House the stereo camera of a self-steering vineyard tractor. Branches strike it, spray and dust must stay out, and a processor inside gives off 4 W.

From the middle of the back's outer face, with z forward. The processor, 64 by 40 and 15 deep, lies on the back wall with four M3 screws at (±27, ±14). A board of 150 by 44 hangs on 25 mm pillars behind a 3 mm front plate. The plate also carries two lenses at x ±22 and two lamp rings, 42 across, at x ±61. The rings stand 8 mm proud of it, and it needs screws near its ends.

From below comes the tilting base: two M5 screws at x ±40, z 36, and two 9 mm cable bushes at x ±46, z 12. A cable shield takes two M4 screws in the back at x ±45, 12 below the middle. 150 a year.

Aluminium carries the heat away, and at 150 a year a casting die would not pay. So it is milled from a block of 6061, from the front.

Outside it is 192 × 62 × 72 with 18 mm corners. The main pocket is 164 × 52 and 67 deep, which leaves 7 mm beside the board's ends and 4 above and below. Behind the board there is room for the processor, which lies on a 5 mm back wall and sheds its heat there.

The side walls are 14 thick, so the front plate's four M3 threads fit in their ends. A wider, shallow pocket seats the plate 9 mm behind the rim. The lamp rings stand 8 proud, so the rim is still 1 mm ahead of them and takes the branches first.

Floor and back are 5 mm, enough for the M5, M4 and M3 threads. The two cable holes go through the floor. The eight threads break through too, so their screws go in with threadlocker, which seals them. The front plate closes on liquid gasket.

CAD program (FreeCAD, mm):

```python
"""Camera housing."""

import math
import FreeCAD as App
import Part
from FreeCAD import Vector

T3 = 3.04
PITCH = {3: 0.5, 4: 0.7, 5: 0.8, 6: 1, 8: 1.25, 10: 1.5, 12: 1.75, 16: 2, 20: 2.5}  # metric coarse
CORE = {3: 2.5, 4: 3.3, 5: 4.2, 6: 5, 8: 6.8, 10: 8.5, 12: 10.2, 16: 14, 20: 17.5}
FINE = 1.5  # pitch of fine threads; this part has none
HEAD_W = 192
HEAD_H = 62
HEAD_D = 72
HEAD_R = 18
HEAD_FRONT = -44
HEAD_LIP = 9
HEAD_SCREWS, BASE_SCREWS = [(s * 86, t * 13) for s in (-1, 1) for t in (-1, 1)], [(s * 40, -8) for s in (-1, 1)]
SHIELD_SCREWS = [(-45, -12), (45, -12)]
HEAD_CABLES = [(-46, 16), (46, 16)]
VISION_SCREWS = [(s * 27, t * 14) for s in (-1, 1) for t in (-1, 1)]
Y, Z = Vector(0, 1, 0), Vector(0, 0, 1)


def tan(degrees):
    return math.tan(math.radians(degrees))


def rounded_box(w, h, r, z, depth):
    """A block centred on the Z axis, from z up, with rounded upright edges."""
    box = Part.makeBox(w, h, depth, Vector(-w / 2, -h / 2, z))
    upright = [e for e in box.Edges if abs(e.CenterOfMass.z - (z + depth / 2)) < 1e-3]
    return box.makeFillet(r, upright)


def tap_drill(d, depth, fine=False):
    """The diameter and the depth of the hole under a blind thread."""
    return (d - FINE, depth + 3 * FINE) if fine else (CORE[d], depth + 3 * PITCH[d])


def bore(part, d, depth, way, *spots):
    """Plain holes from spots on a face that looks along way."""
    return part.cut([Part.makeCylinder(d / 2, depth + 1, Vector(*at) + way, -way) for at in spots])


def tap(part, d, depth, way, *spots, fine=False):
    """Blind threads, with the tap drill's run-out and point."""
    core, deep = tap_drill(d, depth, fine)
    tools = []
    for at in spots:
        at = Vector(*at)
        thread = Part.makeCylinder(d / 2, depth + 1, at + way, -way)
        drill = Part.makeCylinder(core / 2, deep, at, -way)
        point = Part.makeCone(core / 2, 0, core / 2 / tan(59), at - way * deep, -way)
        tools.append(thread.multiFuse([drill, point]).removeSplitter())
    return part.cut(tools)


HEAD_BACK = HEAD_FRONT + HEAD_D
HEAD_POCKETS = [(HEAD_W - 6, HEAD_H - 6, HEAD_R - 3, HEAD_LIP + T3), (164, HEAD_H - 10, 10, HEAD_D - 5)]  # width, height, corner, depth
FACE_Z = HEAD_D - HEAD_POCKETS[0][3]

housing = rounded_box(HEAD_W, HEAD_H, HEAD_R, 0, HEAD_D)
for w, h, r, depth in HEAD_POCKETS:
    housing = housing.cut(rounded_box(w, h, r, HEAD_D - depth, depth))
housing = tap(housing, 3, 8, Z, *[(x, y, FACE_Z) for x, y in HEAD_SCREWS])
housing = bore(housing, 4, 6, -Z, *[(x, y, 0) for x, y in SHIELD_SCREWS])
housing = bore(housing, 3, 6, -Z, *[(x, y, 0) for x, y in VISION_SCREWS])
housing = bore(housing, 5, 6, -Y, *[(x, -HEAD_H / 2, HEAD_BACK - y) for x, y in BASE_SCREWS])
housing = bore(housing, 9, 6, -Y, *[(x, -HEAD_H / 2, HEAD_BACK - y) for x, y in HEAD_CABLES])

result = housing.removeSplitter()
Part.show(result)
```
